A 100 W servo stands on top of a gantry's vertical axis. This plate joins it to the coupling housing below. All sizes are from the servo's flange face and its shaft's axis.

- Servo: 40 mm square flange; centring spigot 30 across and 2.5 high; four M4 screws on a 46 mm circle; shaft 8 across and 25 long.
- Housing: 52 × 54 mm, 5 mm corners, threaded M4 on the same circle. Its own spigot is 29.96 across and 3 high.
- The coupling starts 0.5 mm beyond the plate, and must grip at least 9.5 mm of the shaft.
- Servo and housing must be in line within 0.1 mm.
- Torque: 0.95 N m at peak.
- In sight on the finished machine, indoors.
- 200 a year.

Both neighbours centre on nearly the same diameter, so one 30 mm bore right through takes both spigots. A single bore has no offset between its ends, which is the whole point of the plate.

The thickness has two bounds. The spigots need 2.5 + 3 = 5.5 mm, or they meet. The coupling needs 9.5 mm of a 25 mm shaft after a gap of 0.5, which leaves at most 15. I take 9 mm, so the spigots stay 3.5 mm apart and 16 mm of shaft stands out.

The outline matches the housing, 52 × 54 mm with 5 mm corners. Four 4.5 mm holes let the servo's screws pass into the housing, so one set of screws holds all three pieces. The edges on the servo's side have a 1 mm chamfer, since they are in sight.

It is milled and bored from 6061-T6 plate and left bare.

CAD program (OpenSCAD, mm):

```openscad
// Z motor plate. The servo's flange lies on z = 0, and z points to the housing, which is down on the machine.

$fn = 96;

BOTH = [-1, 1];
CLEARANCE = 4.5;  // for M4
LEAD_IN = 0.5;  // chamfer at the mouth of each seat
circle = 46;
spigot = 30;
plate = [52, 54, 9];
corner = 5;
edge = 1;  // chamfer around the flange side
eps = 0.01;

module corners(x, y) {
    for (a = BOTH, b = BOTH)
        translate([a * x, b * y, 0])
            children();
}

// Clearance holes
module clear(d, thick) {
    translate([0, 0, -eps])
        cylinder(h = thick + 2 * eps, d = d);
}

// A bored seat with its lead-in.
module seat(d, depth) {
    translate([0, 0, -eps]) {
        cylinder(h = depth + 2 * eps, d = d);
        cylinder(h = LEAD_IN + eps, r1 = d / 2 + LEAD_IN + eps, r2 = d / 2);
    }
}

module bolt_square() {
    half = circle / 2 * cos(45);
    corners(half, half)
        children();
}

module blank() {
    hull()
        corners(plate.x / 2 - corner, plate.y / 2 - corner) {
            cylinder(h = edge, r1 = corner - edge, r2 = corner);
            translate([0, 0, edge])
                cylinder(h = plate.z - edge, r = corner);
        }
}

difference() {
    blank();
    seat(spigot, plate.z);
    bolt_square()
        clear(CLEARANCE, plate.z);
}
```
